Two air-treatment modules stand side by side, and this piece clamps them together at the front. Distances run forward from the pipe axis, in the plane of the joint. Each module has a rail 22 mm high; back to back the pair is 3.8 mm thick at its root, 19.8 mm out, and 2.92 mm at its tip, 22 mm out. The recess round them is 6.8 mm wide and 25 mm high. Two M3 countersunk tie screws, 17.5 mm above and below the axis, pull toward a partner at the rear through grooves 6.6 mm high. The modules' front faces lie at 24 mm, and their covers, with rims at 27.5 mm, leave a gap 6.5 mm wide and 63 mm high. At 16 bar this side carries 380 N of parting force. Two joints a unit make 40,000 pieces a year.

The screws can only pull backward, so the piece must turn that pull into a sideways squeeze. A fork 24 mm long has a groove that matches the rails' slope of 1 in 5. As the screws tighten, it draws the modules together. A 0.6 mm gap behind the bar and at the groove's floor lets it wedge before it bottoms.

The fork's cheeks are 1.84 mm thick at the groove's floor. The load acts about 1.4 mm from there: 380 × 1.4 / (24 × 1.84²/6) = 39 MPa. That calls for glass-filled polyamide, PA6-GF30, with 0.4 mm radii in the groove.

A bar flush with the covers' rims would be 2.9 mm thick, and more highly stressed beside the fork, where each screw pulls 5.5 mm beyond the fork's end. Without friction the rails push the fork forward with 2 × 380 / 5 = 152 N, or 76 N a screw: 76 × 5.5 / (6.4 × 2.9²/6) = 47 MPa. Moist PA6-GF30 bears about 100 MPa, which such a bar reaches at some 160 N a screw. An M3 screw driven to 0.5 N·m pulls about 830 N, so it would break under ordinary tightening. A lower torque alone is no cure: with friction of 0.2 on the slopes, squeezing the rails with 380 N takes 380 × 0.42 = 160 N a screw, the flush bar's whole strength. So the bar is 4.9 mm thick, its face and countersinks standing 2 mm proud of the covers' rims. The 60 mm screws still pass 0.7 mm beyond their nuts. Bar and cheeks would still break at 0.5 N·m, so the assembly drawing must also set the torque, at 0.13 N·m above each screw's running torque. That pulls about 217 N, or 160 to 270 N with the usual scatter of a quarter. At 270 N the bar sees 270 × 5.5 / (6.4 × 4.9²/6) = 58 MPa. The cheeks see 91 MPa if friction on the slopes is as low as 0.1 and each bears 270 / 0.306 = 880 N. Without friction each would bear 270 × 5 = 1350 N and break, so the slopes must be fitted dry, free of oil and grease.

Injection moulding gives fork, screw holes and countersinks in one shot. The bar is 63 mm long and 6.4 mm wide, and fills the gap between the covers. Ø6.2 bosses round the holes enter the grooves and locate it.

The model, in CadQuery:

```python
"""Front bar."""

import cadquery as cq

HALF_H = 31.5
DRAFT = 0.7
SIDE_Y = 24
TIE_Z = 17.5
RAIL_ROOT = 19.8
RAIL_TIP = 22
RAIL_T = 1.9
WEDGE = 0.2
FORK_L = 24
RAIL_ROUND = 0.4
TAKE_UP = 0.6
BAR_W = 6.4
BAR_Y = 27.5
TIE_SUNK = 0.6
BAR_T = BAR_Y - SIDE_Y - TAKE_UP  # up to the covers' rims
BAR_PROUD = 2  # beyond the rims, for strength beside the fork


def joiner_bar():
    """Lies along x with the covers' rims on z = 0. Its fork draws two wedge rails together."""
    tip, root = BAR_Y - RAIL_ROOT - TAKE_UP, BAR_Y - RAIL_TIP - TAKE_UP
    mouth, floor = (RAIL_T - WEDGE * (BAR_Y - z - RAIL_ROOT) for z in (tip, root))
    half = [(BAR_W, -tip - 1), (BAR_W, -tip), (mouth, -tip), (floor, -root)]
    outline = half + [(-u, v) for u, v in half[::-1]]
    section = (
        cq.Sketch()
        .polygon(outline + outline[:1])
        .vertices("not (<X or >X)")
        .fillet(RAIL_ROUND)
        .reset()
    )
    slot = cq.Workplane("YZ").placeSketch(section).extrude(FORK_L / 2, both=True)

    under = cq.Workplane("XY", origin=(0, 0, -BAR_T))
    bar = under.rect(2 * HALF_H, BAR_W).extrude(BAR_T + BAR_PROUD, taper=DRAFT)
    fork = under.rect(FORK_L, BAR_W).extrude(-(tip - BAR_T), taper=DRAFT)
    pins = under.rarray(2 * TIE_Z, 1, 2, 1).circle((BAR_W - 0.2) / 2).extrude(-2.8)
    return (
        bar.union(fork)
        .cut(slot)
        .union(pins)
        .faces(">Z")
        .workplane(origin=(0, 0, 0))
        .rarray(2 * TIE_Z, 1, 2, 1)
        .hole(3.2)
    )


sink = (
    cq.Workplane("XZ")
    .polyline([(0, 0), (2.85, 0), (2.85, -0.1 - TIE_SUNK), (0, -2.95 - TIE_SUNK)])
    .close()
    .revolve(360, (0, 0, 0), (0, 1, 0))
)

result = (
    joiner_bar()
    .cut(sink.translate((TIE_Z, 0, BAR_PROUD)))
    .cut(sink.translate((-TIE_Z, 0, BAR_PROUD)))
)
```
